This cover hides the swing bearing at the foot of an X-ray table's tube column, on the side toward the patient. Datum is the swing axis on the front face of the steel plate behind it. The plate has M4 threads at (-275, -60), (275, -60) and (-45, 218), and its rounded corners reach 311 mm from the axis; it is 19.5 mm thick.

The patient top moves toward the plate until 32 mm remain, and a finger's gap of 25 mm must stay. At the rear the cover meets a flat ring of 345 mm outer radius, 40 mm behind the datum face. A carriage deck, 520 mm wide, comes out through it between z = -87.5 and -68, with screw heads and cables on top. Below z = -135 nothing may hang down. A loudspeaker cup of 71.8 mm sits at (-228, 185). Cleaned daily, 200 a year.

Only 7 mm are left in front of the plate once the finger's gap is kept, so the cover is a shallow dish with a flat face there. I vacuum-form it in ABS, 3 mm thick. Behind the face 4 mm remain for spacers at the three screws.

The edge is rounded by 46 mm outside, which forms evenly and is easy to wipe. The radius cannot grow much. Level with the plate's front face the inside is about 317 mm from the axis, and the plate's corners reach 311 mm; measured square to the curve, only 2 mm are left between them. The side wall opens from 343 to 345 mm toward the rim, which is the draft the form needs, and it is trimmed to end just short of the ring.

The deck's opening is 526 mm wide, open at the bottom, and goes up to z = -46, so 22 mm are free over the deck for heads and cables. The speaker's round hole is cut straight through where the face begins to curve.

The part in OpenSCAD (millimetres):

```openscad
// Foot cover. The origin is on the swing axis in the cover's front face, 7 mm in front of the plate's face; y points to the rear, z up.

$fn = 96;
eps = 0.01;

TILT_Z = 660;
SWING_Z = 900;
CLEAR_4 = 4.5;
GRINDING = 0.5;
RAIL_25 = [23, 22, 16.6, 36, 5.5, 84];
BEAM = 140;
BEAM_Z = 35;
BED_T = 12;
BED_Z = BEAM_Z + BEAM / 2;
TRAVEL_RAIL_Z = BED_Z + BED_T - GRINDING;
TRIM = 0.1;  // a formed cover's trimmed rim stands off what it meets
DECK_L = 520;
DECK_T = 20 - GRINDING;
DECK_Z = TILT_Z + TRAVEL_RAIL_Z + RAIL_25[3] - SWING_Z;
DRUM_R = 345;
DRUM_DEPTH = 47;
DRUM_ROUND = 46;
DRUM_WALL = 3;
DRUM_FOOT = -135;
DRUM_SCREWS = [[-275, -60], [275, -60], [-45, 218]];
SPEAKER = 294 * [cos(141), sin(141)];
SPEAKER_CUP = 72;

DECK_NOTCH = [[-DECK_L / 2 - 3, DECK_L / 2 + 3], [DRUM_FOOT - 10, DECK_Z + DECK_T + 22]];

// Cuts a flat x-z pattern from the front face to the given depth.
module cut_back(depth) {
    translate([0, depth, 0])
        rotate([90, 0, 0])
            linear_extrude(depth + eps)
                children();
}

module window(u, v, radius) {
    offset(r = radius)
        offset(delta = -radius)
            translate([u[0], v[0]])
                square([u[1] - u[0], v[1] - v[0]]);
}

// Half section of the dished front of the column's foot cover, its face on y = 0; it runs on past the rim.
module drum_form(wall) {
    top = DRUM_DEPTH + 30;
    r = DRUM_ROUND - wall;
    lean = atan(3 / (top - wall));
    sweep = 90 - lean;
    centre = [DRUM_R - 2 - wall - r * tan(sweep / 2), wall + r];
    steps = 32;
    polygon(concat(
        [[0, wall]],
        [for (i = [0 : steps])
            let (a = -90 + sweep * i / steps)
            centre + r * [cos(a), sin(a)]],
        [[DRUM_R + 1 - wall, top], [0, top]]
    ));
}

module cover() {
    difference() {
        intersection() {
            rotate([-90, 0, 0])
                rotate_extrude($fn = 360)
                    difference() {
                        drum_form(0);
                        drum_form(DRUM_WALL);
                    }
            translate([-2 * DRUM_R, -1, DRUM_FOOT])
                cube([4 * DRUM_R, DRUM_DEPTH - TRIM + 1, 2 * DRUM_R - DRUM_FOOT]);
        }
        cut_back(DRUM_DEPTH) {
            window(DECK_NOTCH[0], DECK_NOTCH[1], 6);
            translate(SPEAKER)
                circle(d = SPEAKER_CUP);
        }
        cut_back(DRUM_WALL + eps)
            for (p = DRUM_SCREWS)
                translate(p)
                    circle(d = CLEAR_4);
    }
}

cover();
```
